First segment of a robot hand's middle finger, between knuckle and outer joint. One per hand, 1,000 a year.

Datum: knuckle axis along x; z along the finger, −y toward the palm.
- Knuckle: 2.5 mm pivot through a fixed bracket 7.95 mm wide; the segment turns 78°.
- Drive link: 5.2 mm wide, on a 2 mm pivot at y = −11.5, z = 8.5, pulling with up to 228 N.
- Outer joint: 2.5 mm pivot at y = −1.5, z = 40. The outer segment is 9.9 mm wide there and curls about 81° toward the palm.
- All three pivots are stepped rivets, with thin ends of 2 mm (1.6 mm on the link's).
- Two coupling rods, 5.4 mm over their outsides, run inside from y = 3.3, z = 6 to y = −7, z = 44.
- A torsion spring round the outer joint rests one leg on the inside of the back wall at z = 33, with up to 5.6 N.
- Hook load: 98 N on the palm side at z = 24.
- Neighbouring fingers stand about 20 mm away on either side.

The rods have to run inside and the bracket has to enter from below, so the segment becomes a tube with a window at its root. Milling that from solid means deep, narrow cuts; zinc die casting gives it in one shot, with 1.1° of draft inside. Only the pivot holes are reamed afterwards, in a jig.

The root is 14.4 mm wide. Its window is wide at the bracket and narrows toward the palm to hold the drive link. Each cheek there is about 2.2 mm thick, so the worst pull bears on the rivet's thin end with 114 N / (1.6 × 2.2) = 32 MPa.

At the top, two ears 12.5 mm across their faces straddle the outer segment, with walls of about 1.1 mm. Below them the palm side is cut away obliquely, which gives the outer segment room to fold.

Flat seats outside each pivot let the rivet heads bear squarely on a curved body.

The model, in build123d:

```python
"""Middle finger segment."""

import math
from functools import cache
from build123d import *

FINGERS = {"index": ((29.4, 12.5, 120.6), 3.5, 34), "middle": ((9.7, 15, 122.7), 1, 40),
           "ring": ((-10.7, 15, 120), -2.5, 34), "little": ((-30.2, 11.5, 115.7), -5.5, 31)}
MID_LENGTH, LONG_LENGTH, _, SHORT_LENGTH = LENGTHS = [length for *_, length in FINGERS.values()]
CRANK_PIN = (-11.5, 8.5)
JOINT_Y = -1.5
PIN, BIG_PIN, ROOT_PIN = 2, 2.5, 4  # shanks of the shouldered pivots; this part has none of 4 mm
TAIL = {PIN: 1.6, BIG_PIN: 2, ROOT_PIN: 2.5}  # a shouldered pivot's thin end
LEAD_IN = 0.3
FAR = 150
ROOT_WIDTH, ROOT_GAP, LINK_GAP, WINDOW_TOP, ROOT_R = 14.4, 8.1, 5.5, 17, 3.8
EAR_WIDTH, EAR_GAP, EAR_R, SCOOP = 12.5, 10.1, 3, 13
KNUCKLE_FLATS, CRANK_FLATS = 13, 9.9  # across the seats of the pivots' heads
CAST_DRAFT = 1.1


def outline(points):
    """A closed sketch through (u, v) or (u, v, corner radius)."""
    with BuildSketch() as sketch:
        with BuildLine():
            Polyline(*[p[:2] for p in points], close=True)
        make_face()
        for u, v, *radius in points:
            if radius:
                fillet(sketch.vertices().sort_by_distance((u, v, 0))[0], radius[0])
    return sketch.sketch


def panel(u0, u1, v0, v1, radius=0):
    with BuildSketch() as sketch:
        with Locations(((u0 + u1) / 2, (v0 + v1) / 2)):
            RectangleRounded(abs(u1 - u0), abs(v1 - v0), radius) if radius else Rectangle(abs(u1 - u0), abs(v1 - v0))
    return sketch.sketch


def band(*eyes):
    """What a belt round these circles (u, v, radius) encloses, anticlockwise; a negative radius is a hollow corner, 0 a sharp one."""
    runs = []
    for (u0, v0, r0), (u1, v1, r1) in zip(eyes, eyes[1:] + eyes[:1]):
        way = math.atan2(v1 - v0, u1 - u0) + math.asin((r0 - r1) / math.hypot(u1 - u0, v1 - v0))
        side = Vector(math.sin(way), -math.cos(way))
        runs.append((Vector(u0, v0) + side * r0, Vector(u1, v1) + side * r1))
    with BuildSketch() as sketch:
        with BuildLine():
            for (start, end), (following, _) in zip(runs, runs[1:] + runs[:1]):
                Line(start, end)
                if (following - end).length > 1e-6:
                    TangentArc(end, following, tangent=end - start)
        make_face()
    return sketch.sketch


def prism(axis, low, high, sketch, mode=Mode.ADD):
    """Extrudes a sketch drawn in (y, z), (x, z) or (x, y) along the third axis."""
    plane = {"x": Plane.YZ.offset(low), "y": Plane.XZ.offset(-high), "z": Plane.XY.offset(low)}[axis]
    return extrude(plane * sketch, high - low, dir=plane.z_dir, mode=mode, clean=False)


def cut(axis, low, high, sketch):
    return prism(axis, low, high, sketch, Mode.SUBTRACT)


def trim(axis, sketch):
    return prism(axis, -FAR, FAR, sketch, Mode.INTERSECT)


def turned(points, at=(0, 0, 0), way=(0, 0, 1), mode=Mode.ADD):
    """Revolves (radius, length) about a line."""
    return revolve(Plane(at, z_dir=way).location * (Plane.XZ * outline(points)), Axis(at, way), mode=mode)


def bore(at, way, *steps):
    """A stepped hole from its mouth: (diameter, depth), widest first."""
    points, start = [(0, 0)], 0
    for d, depth in steps:
        points, start = points + [(d / 2, start), (d / 2, depth)], depth
    turned(points + [(0, start)], at, way, Mode.SUBTRACT)


def countersunk(at, way, d, head, depth):
    turned([(0, 0), (head / 2, 0), (d / 2, (head - d) / 2), (d / 2, depth), (0, depth)], at, way, Mode.SUBTRACT)


def lead_in(at, way, d):
    countersunk(at, way, d - 0.2, d + 2 * LEAD_IN, 2 * LEAD_IN)


def rivet_hole(at, d, face):
    """Across a fork: a lead-in and the shank's size in the cheek whose outside is at x = face, the tail's size through the other."""
    bore((FAR / 2, *at), (-1, 0, 0), (d, FAR / 2), (TAIL[d], FAR))
    lead_in((face, *at), (-1, 0, 0), d)


def slope(degrees):
    return math.tan(math.radians(degrees))


def blend(rows, knots, at):
    """The row at a place between the given ones, on curves that never overshoot them."""
    rates = [[(v - u) / (k1 - k0) for u, v in zip(a, b)] for a, b, k0, k1 in zip(rows, rows[1:], knots, knots[1:])]
    slopes = [rates[0], *([2 * p * q / (p + q) if p * q > 0 else 0 for p, q in zip(a, b)] for a, b in zip(rates, rates[1:])), rates[-1]]
    k = sum(at > knot for knot in knots[1:-1])
    h = knots[k + 1] - knots[k]
    t = (at - knots[k]) / h
    return [(1 + 2 * t) * (1 - t) ** 2 * a + t * (1 - t) ** 2 * h * p + t * t * (3 - 2 * t) * b + t * t * (t - 1) * h * q
            for a, b, p, q in zip(rows[k], rows[k + 1], slopes[k], slopes[k + 1])]


def oval(a, b, fullness, degrees):
    """A point of a superellipse."""
    c, s = math.cos(math.radians(degrees)), math.sin(math.radians(degrees))
    r = (abs(c) ** fullness + abs(s) ** fullness) ** (-1 / fullness)
    return a * r * c, b * r * s


def lofted(point, stations, count=24, seam=90):
    """A smooth solid through the closed sections point(station, degrees)."""
    rings = [[Vector(point(s, seam + 360 * k / count)) for k in range(count)] for s in stations]
    return Solid.make_loft([Wire([Edge.make_spline(ring, periodic=True, parameters=list(range(count + 1)))]) for ring in rings])


def steps(low, high, count):
    return [low + (high - low) * k / count for k in range(count + 1)]


def segment_body(length):
    # z, half width, front, back
    rows = [(-5, ROOT_WIDTH / 2, -14.8, 4.2), (8, ROOT_WIDTH / 2 - 0.2, -14.4, 4), (19, 6.4, -11.4, 3.3), (length - 6, 6.8, -10.4, 2.9), (length + 4, 6.8, -10, 2.7)]

    def point(z, degrees):
        _, half, front, back = blend(rows, [row[0] for row in rows], z)
        x, y = oval(half, (back - front) / 2, 3.5 + 0.9 * math.sin(math.radians(degrees)), degrees)
        return x, y + (front + back) / 2, z

    return lofted(point, steps(rows[0][0], rows[-1][0], 12), 24, 105)


def tapered(axis, sections, mode=Mode.ADD):
    """A straight loft through (place on the axis, sketch)."""
    plane = {"x": Plane.YZ, "y": Plane.XZ, "z": Plane.XY}[axis]
    return loft([plane.offset(-at if axis == "y" else at) * sketch.face() for at, sketch in sections], ruled=True, mode=mode)


def below_window():
    return outline([(-25, -30), (15, -30), (15, WINDOW_TOP + 3.5), (-25, WINDOW_TOP - 1.7)])


@cache
def segment_room(length):
    """The inside of a first segment: the window for bracket and link below, the bore for the rods above."""
    def window(more):
        side = [(LINK_GAP / 2 + more, -20), (LINK_GAP / 2 + more, -8.6 - more), (ROOT_GAP / 2 + more, -8.6 - more, 0.8), (ROOT_GAP / 2 + more, 10)]
        return outline(side + [(-x, *rest) for x, *rest in side[::-1]])

    def tube(more):
        half = EAR_GAP / 2 + more
        return outline([(-half, -9.4 - more, 4.3), (half, -9.4 - more, 4.3), (half, 1.7 + more, 1.8), (-half, 1.7 + more, 1.8)])

    draft = slope(CAST_DRAFT)
    with BuildPart() as lower:
        tapered("z", [(-6, window(12 * draft)), (WINDOW_TOP + 4, window((2 - WINDOW_TOP) * draft))])
        trim("x", below_window())
    with BuildPart() as room:
        tapered("z", [(WINDOW_TOP - 2, tube((WINDOW_TOP + 1 - length) * draft)), (length + 5, tube(8 * draft))])
        cut("x", -FAR, FAR, below_window())
        add(lower.part)
        low, high = EAR_GAP / 2 - 0.4 * draft, EAR_GAP / 2 + 8 * draft
        prism("y", -5, 10, outline([(-low, length - 3.4), (low, length - 3.4), (high, length + 5), (-high, length + 5)]))
    return room.part


def segment_side(length):
    """Side view: the root round the knuckle, the crank, the scoop and the ear."""
    return band((0, 0, ROOT_R), (7, 8, 0), (7, length - 9, 0), (JOINT_Y, length, EAR_R), (-10.6, length - 3.4, -6),
                (-16, length - SCOOP - 5, 0), (-16, 6.2, 0), (-9, 4, -2))


def segment_casting(length):
    with BuildPart() as segment:
        add(segment_body(length))
        trim("x", segment_side(length))
        add(segment_room(length), mode=Mode.SUBTRACT)
        for side in (1, -1):
            tapered("x", [(side * (CRANK_FLATS / 2 + depth), band((-25, 5, 17 + more), (-25, 0, 17 + more))) for depth, more in ((0, 0), (3, 0.3))], Mode.SUBTRACT)
            turned([(0, 0), (2.3, 0), (3.3, 1), (0, 1)], (side * KNUCKLE_FLATS / 2, 0, 0), (side, 0, 0), Mode.SUBTRACT)
            tapered("x", [(side * (EAR_WIDTH / 2 + depth), panel(-12, 8, length - 5 - more, length + 6)) for depth, more in ((0, 0), (1.5, 3))], Mode.SUBTRACT)
    return segment.part


def segment_holes(length):
    return [((0, 0), BIG_PIN, KNUCKLE_FLATS / 2), (CRANK_PIN, PIN, CRANK_FLATS / 2), ((JOINT_Y, length), BIG_PIN, EAR_WIDTH / 2)]


length = LONG_LENGTH

with BuildPart() as segment:
    add(segment_casting(length))
    for hole in segment_holes(length):
        rivet_hole(*hole)

result = segment.part
```
